In a watch winder, a turning drum runs inside a fixed cup. The cup fixes the drive to a deck that slopes 36° and shields the moving parts.

Datum: the drum's axis and the deck's covered surface; heights are positive towards the drum.

- The drum's bottom is at +4. Its wall is 128.4 mm across at the top. Its rim is 140 mm across, with its underside at +47, and sags up to 0.9 mm in use. Under a hand it may come to rest on the cup.
- The deck is 7 mm thick, with holes of 100.2 mm on the axis and 6.4 mm at y = −59.
- The gearbox's lugs lie at −11.5, with holes at (±38, ±18) for 2.9 mm screws that reach 6.5 mm past them. Its top is at −9.5, with a bearing boss 16 mm across that rises to −5.5.
- An 8 mm shaft passes through.
- Gearbox, drum and watches weigh up to 1 kg.
- 40,000 a year.

A deep round shell with fixings under it, at 40,000 a year, is a job for injection moulding. I choose ABS with a 2.2 mm wall and 1.5° of draft.

The mouth is 138 mm across and ends at +45.8, which is 1.2 mm below the rim. The rim sags 0.9 mm without touching, yet lands on the cup when pressed. It overhangs the cup by 1 mm all round and shades the gap. The floor stays 1.8 mm below the drum, and the wall at least 2.2 mm outside it.

Below, a ring 100 mm across and 9 mm deep glues into the deck, and a cored 6.2 mm peg sets the direction. A collar fits round the bearing boss with 0.17 mm of room and centres the gearbox. Four bosses, cored 2.3 mm, take its screws. Ribs 1.3 mm thick run from the collar to the bosses and carry the load into the floor without thick sections. The shaft has a 10 mm hole.

The model, in FreeCAD:

```python
"""Outer cup. z = 0 lies 50 mm above the deck's covered surface, so a height over the deck is z + 50."""

from math import atan2, degrees, hypot, radians, tan

import FreeCAD as App
import Part
from FreeCAD import Vector

DRUM_D = 138
DRUM_H = 50
DRUM_DRAFT = 1.5
RIM_H = 3
RIM_GAP = 1.2  # the rim runs clear under two watches of 250 g, and lands on the outer cup under a hand
CUP_WALL, RIB, RING, DRAFT = 2.2, 1.3, 1.5, 1
SEAT_DRAFT = 0.5
SPIGOT_D, SPIGOT_H, BOSS_D, PEG_Y = 100, 9, 6.2, -59  # the spigot is glued into the deck, and a peg aims the gearbox
SKIN = 1
DECK_T = 6
DECK_UNDER = DRUM_H + SKIN + DECK_T
BOSS_H = 11.5
EARS = [(x, y) for x in (-38, 38) for y in (-18, 18)]
BUSH_FLANGE = 16
COLLAR_D = 10


def lean(height, angle=DRAFT):
    return height * tan(radians(angle))


def post(places, d, start, end, draft=SEAT_DRAFT):
    """Drafted bosses or cored holes, d across where they start."""
    height = abs(end - start)
    return [
        Part.makeCone(d / 2, d / 2 - lean(height, draft), height, Vector(x, y, start), Vector(0, 0, end - start))
        for x, y in places
    ]


def bowl(r_foot, r_top, start, end, fillet):
    """Solid cone that widens upwards, rounded around its foot."""
    cone = Part.makeCone(r_foot, r_top, end - start, Vector(0, 0, start))
    return cone.makeFillet(fillet, [min(cone.Edges, key=lambda edge: edge.CenterOfMass.z)])


def rectangle(x1, x2, width, z):
    y = width / 2
    return Part.makePolygon([Vector(x1, -y, z), Vector(x2, -y, z), Vector(x2, y, z), Vector(x1, y, z), Vector(x1, -y, z)])


top, floor, r = -RIM_H - RIM_GAP, CUP_WALL - DRUM_H, DRUM_D / 2
foot, end = r - lean(DRUM_H + top, DRUM_DRAFT), -DRUM_H - BOSS_H
cup = bowl(foot, r, -DRUM_H, top, 2).cut(bowl(foot - CUP_WALL, r - CUP_WALL, floor, top, 1))

base, down = Vector(0, 0, -DRUM_H), Vector(0, 0, -1)
for outside in (SPIGOT_D / 2, BUSH_FLANGE / 2 + RING):  # spigot for the deck, collar for the gearbox
    inside = outside - RING
    ring = Part.makeCone(outside, outside - lean(SPIGOT_H), SPIGOT_H, base, down)
    ring = ring.cut(Part.makeCone(inside, inside + lean(SPIGOT_H), SPIGOT_H, base, down))
    cup = cup.fuse(ring)

for x, y in EARS:  # ribs and bosses for the gearbox
    near, far = BUSH_FLANGE / 2 + RIB / 2, hypot(x, y)
    height = SPIGOT_H - 2
    inset = lean(height, SEAT_DRAFT)
    rib = Part.makeLoft(
        [
            rectangle(near, far, RIB, -DRUM_H),
            rectangle(near + inset, far - inset, RIB - 2 * inset, -DRUM_H - height),
        ],
        True,
        True,
    )
    rib.rotate(Vector(0, 0, 0), Vector(0, 0, 1), degrees(atan2(y, x)))
    cup = cup.fuse(rib)

cup = cup.fuse(post([(0, PEG_Y)], BOSS_D, -DRUM_H, -DECK_UNDER))
cup = cup.cut(post([(0, PEG_Y)], BOSS_D - 2 * RIB, -DECK_UNDER, -DRUM_H))
cup = cup.fuse(post(EARS, BOSS_D, -DRUM_H, end))
cup = cup.cut(post(EARS, 2.3, end, -DRUM_H))
cup = cup.cut(Part.makeCylinder(COLLAR_D / 2, 2 * DRUM_H, base))

result = cup.removeSplitter()
Part.show(result)
```
